- Main driven gear of a model car's centre differential. It also closes the differential's case and carries one of its bearings.
- Datum: differential centre, outward along the axis.
- Pinion: 20 teeth, module 1, 20°, 34 mm away, face from 4.5 to 11.5 mm. Ratio 2.4:1.
- Case: 31 mm across; its gasket ends at 8.1 mm. Four M3 holes on a 12.6 mm radius.
- Side gear inside: back face at 8.0 mm.
- Output shaft: 5.85 mm, turning in this part, sealed by a 6 x 1.5 mm O-ring against silicone oil.
- Bearing: 8 x 16 x 5 mm from 11.5 mm; inner ring 10.6 mm across. Its fixed housing also starts at 11.5 mm.
- Chassis: 24 mm below the axis, with a window 18 mm wide from 3 to 13 mm.
- Centre plate: 24 mm above the axis, with a window 18 mm wide from -11 to 12 mm.
- Pinion torque 0.68 N m; grit and stones.
- 3,000 a year.

The ratio and centre distance give 48 teeth. The pinion's force is 0.68/0.010 = 68 N, light for a 6 mm steel face, but grit will wear the teeth. I therefore use 16MnCr5, case-hardened 0.3 mm deep. Each tooth is thinned 0.12 mm for backlash.

Gear, lid and bearing journal are one piece. It is turned, and then hobbed, since nothing beside the teeth stands in the hob's way. A 38 mm recess lets the teeth overlap the case and leaves a 2.9 mm web as the lid.

The bearing housing starts only 0.5 mm behind the lid, so the four screw heads are countersunk flush. A 10.4 mm step fills that 0.5 mm and touches only the bearing's inner ring. The 8 mm journal is ground after hardening.

The O-ring's chamber is 8.4 mm across. Round a 5.85 mm shaft this leaves 1.28 mm for a 1.5 mm cord, a squeeze of 15%.

The model, in FreeCAD:

```python
"""Spur gear."""

from math import acos, cos, degrees, pi, radians, sin, tan

import FreeCAD as App
import Part
from FreeCAD import Vector

CLEAR = {2.5: 2.7, 3: 3.2, 4: 4.2}
FLAT_HEAD = {3: 6, 4: 8}  # DIN 7991
SPUR = 48
MODULE = 1
BACKLASH = 0.12
CASE_RIM = 7.6
GASKET = 0.5
CASE_BOLTS = 12.6
LID, LID_BACK, DIFF_BEARING = CASE_RIM + GASKET, 11, 11.5
SPUR_WIDE = 6


def half_tooth(teeth, module, radius, pressure):
    """Half the angle that an involute tooth takes up at a radius."""
    angle, base = radians(pressure), module * teeth / 2 * cos(radians(pressure))
    roll = acos(min(base / radius, 1))
    return (pi / 2 - BACKLASH / module) / teeth + tan(angle) - angle - tan(roll) + roll


def spur_teeth(teeth, start, end, phase=0):
    pitch = MODULE * teeth / 2
    radii = (pitch - 1.25 * MODULE, max(pitch * cos(radians(20)), pitch - MODULE), pitch, pitch + MODULE)
    flanks = []
    for k in range(teeth):
        up, down = [], []
        for flank, way in ((up, -1), (down, 1)):
            for r in radii:
                angle = radians(360 * (k + phase) / teeth + way * degrees(half_tooth(teeth, MODULE, r, 20)))
                flank.append(Vector(r * cos(angle), r * sin(angle), start))
        flanks.append((up, down))
    edges = []
    for (up, down), (next_up, _) in zip(flanks, flanks[1:] + flanks[:1]):
        edges += [
            Part.LineSegment(up[0], up[1]).toShape(),
            Part.Arc(up[1], up[2], up[3]).toShape(),
            Part.LineSegment(up[3], down[3]).toShape(),
            Part.Arc(down[3], down[2], down[1]).toShape(),
            Part.LineSegment(down[1], down[0]).toShape(),
            Part.LineSegment(down[0], next_up[0]).toShape(),
        ]
    return Part.Face(Part.Wire(edges)).extrude(Vector(0, 0, end - start))


def diff_hub():
    """The wall that carries a bearing, with the bore and the O-ring's chamber for an outdrive."""
    profile = [(3, LID + 1.9), (4.2, LID + 1.9), (4.2, LID), (8, LID), (8, LID_BACK), (5.2, LID_BACK), (5.2, DIFF_BEARING),
               (4, DIFF_BEARING), (4, DIFF_BEARING + 5), (3, DIFF_BEARING + 5)]
    wire = Part.makePolygon([Vector(r, 0, z) for r, z in profile + profile[:1]])
    return Part.Face(wire).revolve(Vector(0, 0, 0), Vector(0, 0, 1), 360)


gear = spur_teeth(SPUR, LID_BACK - SPUR_WIDE, LID_BACK, 0.5)
gear = gear.cut(Part.makeCylinder(38 / 2, LID))
gear = gear.cut(Part.makeCylinder(12 / 2, 2 * LID_BACK))
gear = gear.fuse(diff_hub())

for k in range(4):
    angle = radians(45 + 90 * k)
    x, y = CASE_BOLTS * cos(angle), CASE_BOLTS * sin(angle)
    head = FLAT_HEAD[3] / 2
    gear = gear.cut(Part.makeCylinder(CLEAR[3] / 2, 2 * LID_BACK, Vector(x, y, 0)))
    gear = gear.cut(Part.makeCone(head, 0, head, Vector(x, y, LID_BACK), Vector(0, 0, -1)))

result = gear.removeSplitter()
Part.show(result)
```
